This plate closes the rear of a servo motor's housing, carries the rear bearing, and holds an encoder and its cover. From the housing's rear face, rearward positive, and seen from behind with x to the right and y up: the bore is 75 K7, with M3 threads at radius 40.3, 31° anticlockwise from x and every 90°. The bearing, 15 x 35 x 11, runs from -7 to 4 and must float, with a 1.5 mm gap behind it for a 90 N spring; it carries 93 N. A 12 mm shaft neck passes through. A winding board, 46 inside, reaches -3 with its fixings, and its carrier is 68.6 across at -5.6. The board's connector, 15.8 x 4.4, passes 25.2 above the axis. The encoder's tether needs M3 seats at (22, 12) and (-22, -12), height 12.5; an earth screw sits at (29, -12). The cross-shaped cover, 80 over 52.5 mm arms and 81 across the flats between them, with 3 mm walls, takes M3 screws at radius 35.5 on the diagonals, over a 1 mm gasket. Make 20,000 a year for IP54.

Posts, lugs, hub and window all face along one axis, so a single two-part die forms them in A380. The spigot and the bearing seat are turned in one holding, which keeps the bearing true to the housing.

The hub is 41.5 mm across at its tip and fits inside the board. Its 35 H7 seat has a floor at 5.5, which leaves the spring's gap, and a groove for an O-ring that stops the loose bearing ring from creeping. A chamfer inside the spigot clears the board carrier.

The web is 3 mm thick. The cover screws' blind threads run close to the spigot's inner wall, so bosses thicken it there. Lands there stand 0.76 mm proud and set the gasket's squeeze at 24 %. Four lugs locate the cover from inside. The housing screws sit in counterbores with room for sealing washers, on 4.1 mm of metal.

The part in FreeCAD (millimetres):

```python
"""Rear shield."""

import FreeCAD as App
import Part
from FreeCAD import Vector
from math import cos, radians, sin, sqrt, tan

FRAME = 80
HALF = FRAME / 2
ARM = 52.5 / 2                  # half the width of each arm of the cross-shaped section
DIAGONAL = 81 / 2               # to the flats between the arms
DRAFT = 1.5
CORE_DRAFT = 3
STOCK = 0.5                     # on the machined faces of the castings
LEAD_IN = 0.5
REAR_TIE_R, REAR_TIE_ANGLE = 40.3, 31           # M3 screws of the shield; their counterbores leave the cover gasket a land of 2.2
REAR_TIE_CLEAR = 3.4
REAR_TIE_BORE = 6
REAR_TIE_SINK = 3.4
TAP_DRILL = {2.5: 2.05, 3: 2.5, 4: 3.3, 5: 4.2}
DRILL_POINT = 140
BORE_D = 75                     # the housing's bore, K7
SPIGOT_D, SPIGOT_ID, SPIGOT_H = BORE_D - 0.03, 68.5, 4.5
ORING_GROOVE_D = 72.6
ORING_GROOVE_W = 2
ORING_AT = 2.2
REAR_BEARING = (15, 21.4, 35, 11)
REAR_SEAT_D = REAR_BEARING[2] + 0.02
SHIELD_T, SHIELD_WEB = 8.5, 3
REAR_HUB_D, REAR_HUB_H, SHAFT_HOLE_D = 41.5, 8.5, 14
CREEP_GROOVE_D = 37.4
CREEP_AT = -1.5
SPIGOT_RELIEF = 1.2             # a chamfer inside the spigot keeps it 1.5 from the board carrier
POST, POST_D, POST_H = (22, 12), 7, 4           # this post and the one opposite carry the tether
EARTH = (29, -12)               # earth post, in the right arm
LUG_L, LUG_T, LUG_H, LUG_PLAY = 16, 2, 2.5, 0.2                 # lugs that locate the cover
BOSS_D, BOSS_H = 7, 1.5         # round the cover screws' threads
STOP_D = 6.6                    # lands that the cover is screwed down on, so that they set the gasket's squeeze
COVER_THREAD, COVER_DRILL = 6.8, 8.3            # from the top of a land
BONDED_SEAL = (3.2, 5.7, 1)                     # bore, outside, thickness; the rear screws pass outside the O-ring
WINDOW_L, WINDOW_W, WINDOW_CORNER = 19.4, 8.4, 2.5              # for the phase header
WINDOW_R = 26.2
GASKET_GAP = 0.76
COVER_WALL = 3
COVER_SCREW_R = 35.5
UP, DOWN = Vector(0, 0, 1), Vector(0, 0, -1)


def polar(r, angle):
    return r * cos(radians(angle)), r * sin(radians(angle))


def slope(height, angle):
    return height * tan(radians(angle))


REAR_TIES = [polar(REAR_TIE_R, REAR_TIE_ANGLE + 90 * k) for k in range(4)]
COVER_SCREWS = [polar(COVER_SCREW_R, 45 + 90 * k) for k in range(4)]
POSTS = [POST, (-POST[0], -POST[1])]


def turned(points):
    """A solid of revolution about z, from (diameter, z) corners."""
    corners = [Vector(d / 2, 0, z) for d, z in points]
    return Part.Face(Part.makePolygon(corners + corners[:1])).revolve(Vector(0, 0, 0), UP, 360)


def tapered(d, z0, z1, draft, at=(0, 0)):
    """A boss or core of diameter d at z0, which narrows toward z1."""
    height = abs(z1 - z0)
    return Part.makeCone(d / 2, d / 2 - slope(height, draft), height, Vector(at[0], at[1], z0), UP if z1 > z0 else DOWN)


def tapped_hole(d, thread, drill):
    """A blind tapped hole from z = 0 down."""
    core = TAP_DRILL[d]
    return turned([(0, 0), (d, 0), (d, -thread), (core, -thread), (core, -drill), (0, -drill - slope(core / 2, 90 - DRILL_POINT / 2))])


def rounded(corners, z):
    """A closed wire at height z, from (x, y, radius) corners."""
    points = [Vector(x, y, z) for x, y, r in corners]
    arcs = []
    for i, p in enumerate(points):
        r = corners[i][2]
        u = (points[i - 1] - p).normalize()
        v = (points[(i + 1) % len(points)] - p).normalize()
        half = u.getAngle(v) / 2
        middle = (u + v).normalize()
        arcs.append((p + u * (r / tan(half)), p + middle * (r / sin(half) - r), p + v * (r / tan(half))))
    edges = []
    for i, (start, middle, end) in enumerate(arcs):
        edges.append(Part.Arc(start, middle, end).toShape())
        edges.append(Part.LineSegment(end, arcs[(i + 1) % len(arcs)][0]).toShape())
    return Part.Wire(edges)


def cross(z, inset, corner, root):
    """The outline that housing, shield and cover share."""
    a, h, n = ARM - inset, HALF - inset, (DIAGONAL - inset) * sqrt(2) - (ARM - inset)
    quarter = [(h, a, corner), (n, a, root), (a, n, root), (a, h, corner)]
    return rounded([(x * u, y * v, r) for x, y in ((1, 1), (-1, 1), (-1, -1), (1, -1)) for u, v, r in quarter[::x * y]], z)


def tapered_block(x, y, length, width, corner, z0, z1, draft):
    """A rounded rectangular block, centred on (x, y), which narrows from z0 toward z1."""
    wires = []
    for z, inset in ((z0, 0), (z1, slope(abs(z1 - z0), draft))):
        a, b, r = length / 2 - inset, width / 2 - inset, corner - inset
        wires.append(rounded([(x + a, y + b, r), (x - a, y + b, r), (x - a, y - b, r), (x + a, y - b, r)], z))
    return Part.makeLoft(wires, True, True)


def spigot_outline(face, way):
    """Corners of a finished spigot with its O-ring groove, from the joint face to its tip."""
    near, far = ORING_AT - ORING_GROOVE_W / 2, ORING_AT + ORING_GROOVE_W / 2
    corners = [(SPIGOT_D, 0), (SPIGOT_D, near), (ORING_GROOVE_D, near), (ORING_GROOVE_D, far), (SPIGOT_D, far),
               (SPIGOT_D, SPIGOT_H - LEAD_IN), (SPIGOT_D - 2 * LEAD_IN, SPIGOT_H)]
    return [(d, face + way * z) for d, z in corners]


SHIELD_FLOOR = SHIELD_T - SHIELD_WEB
SHIELD_SINK = SHIELD_T - REAR_TIE_SINK - BONDED_SEAL[2]


def shield_casting():
    front, tip, hub_end = -STOCK, -SPIGOT_H - STOCK, -REAR_HUB_H - STOCK
    inset = slope(SHIELD_T - front, DRAFT)
    casting = Part.makeLoft([cross(front, 0, 1, 1), cross(SHIELD_T, inset, 1 - inset, 1 + inset)], True, True)
    casting = casting.fuse(tapered(SPIGOT_D + 3 * STOCK, front, tip, CORE_DRAFT))
    casting = casting.cut(tapered(SPIGOT_ID, tip, SHIELD_FLOOR, CORE_DRAFT))
    casting = casting.cut(tapered(SPIGOT_ID + 2 * (SPIGOT_RELIEF + STOCK), tip, front, 45))
    casting = casting.fuse(tapered(REAR_HUB_D + 2 * slope(SHIELD_FLOOR - hub_end, DRAFT), SHIELD_FLOOR, hub_end, DRAFT)).removeSplitter()
    casting = casting.makeFillet(0.8, [e for e in casting.Edges
                                       if isinstance(e.Curve, Part.Circle) and abs(e.Curve.Center.z - SHIELD_FLOOR) < 0.01])
    # the seat's floor stands proud of the web by its machining stock
    casting = casting.cut(tapered(REAR_SEAT_D - STOCK, hub_end, SHIELD_FLOOR - STOCK, 2))
    casting = casting.cut(tapered(SHAFT_HOLE_D - STOCK, SHIELD_FLOOR - STOCK, SHIELD_T, CORE_DRAFT))
    casting = casting.fuse([tapered(BOSS_D, SHIELD_FLOOR, -BOSS_H, CORE_DRAFT, p) for p in COVER_SCREWS]).removeSplitter()
    raised = [tapered(STOP_D, SHIELD_T, SHIELD_T + GASKET_GAP, 2 * CORE_DRAFT, p) for p in COVER_SCREWS]
    raised += [tapered(POST_D + 2 * STOCK, SHIELD_T, SHIELD_T + POST_H + STOCK, CORE_DRAFT, p) for p in (*POSTS, EARTH)]
    lug = tapered_block(HALF - COVER_WALL - LUG_PLAY - LUG_T / 2, 0, LUG_T, LUG_L, 0.8, SHIELD_T, SHIELD_T + LUG_H, 2 * CORE_DRAFT)
    raised += [lug.rotated(Vector(0, 0, 0), UP, 90 * k) for k in range(4)]
    casting = casting.fuse(raised).removeSplitter()
    casting = casting.cut(tapered_block(0, WINDOW_R, WINDOW_L, WINDOW_W, WINDOW_CORNER, SHIELD_T, SHIELD_T - SHIELD_WEB - 1, CORE_DRAFT))
    # the screws' recesses, and like pockets that core the other four corners
    casting = casting.cut([tapered(REAR_TIE_BORE - STOCK, SHIELD_T, SHIELD_SINK + STOCK, CORE_DRAFT, p) for p in REAR_TIES])
    return casting.cut([tapered(REAR_TIE_BORE - 2 * STOCK, SHIELD_T, SHIELD_WEB, CORE_DRAFT, (-x, y)) for x, y in REAR_TIES])


outside, top = 1.5 * FRAME, SHIELD_T + POST_H
near, far = CREEP_AT - ORING_GROOVE_W / 2, CREEP_AT + ORING_GROOVE_W / 2
# what the lathe leaves: joint face, spigot and bearing seat
shield = shield_casting().common(turned([
    (SHAFT_HOLE_D, top), (outside, top), (outside, 0), *spigot_outline(0, -1), (SPIGOT_ID - 4, -SPIGOT_H), (SPIGOT_ID - 4, -REAR_HUB_H),
    (REAR_SEAT_D + 2 * LEAD_IN, -REAR_HUB_H), (REAR_SEAT_D, -REAR_HUB_H + LEAD_IN),
    (REAR_SEAT_D, near), (CREEP_GROOVE_D, near), (CREEP_GROOVE_D, far), (REAR_SEAT_D, far), (REAR_SEAT_D, SHIELD_FLOOR), (SHAFT_HOLE_D, SHIELD_FLOOR)]))
for x, y in REAR_TIES:
    shield = shield.cut(Part.makeCylinder(REAR_TIE_CLEAR / 2, SHIELD_T, Vector(x, y, SHIELD_T), DOWN))
    shield = shield.cut(Part.makeCylinder(REAR_TIE_BORE / 2, SHIELD_T - SHIELD_SINK, Vector(x, y, SHIELD_T), DOWN))
for x, y in COVER_SCREWS:
    shield = shield.cut(tapped_hole(3, COVER_THREAD, COVER_DRILL).translated(Vector(x, y, SHIELD_T + GASKET_GAP)))
for x, y in (*POSTS, EARTH):
    shield = shield.cut(Part.makeCylinder(1.5, POST_H + SHIELD_WEB, Vector(x, y, top), DOWN))

result = shield.removeSplitter()
Part.show(result)
```
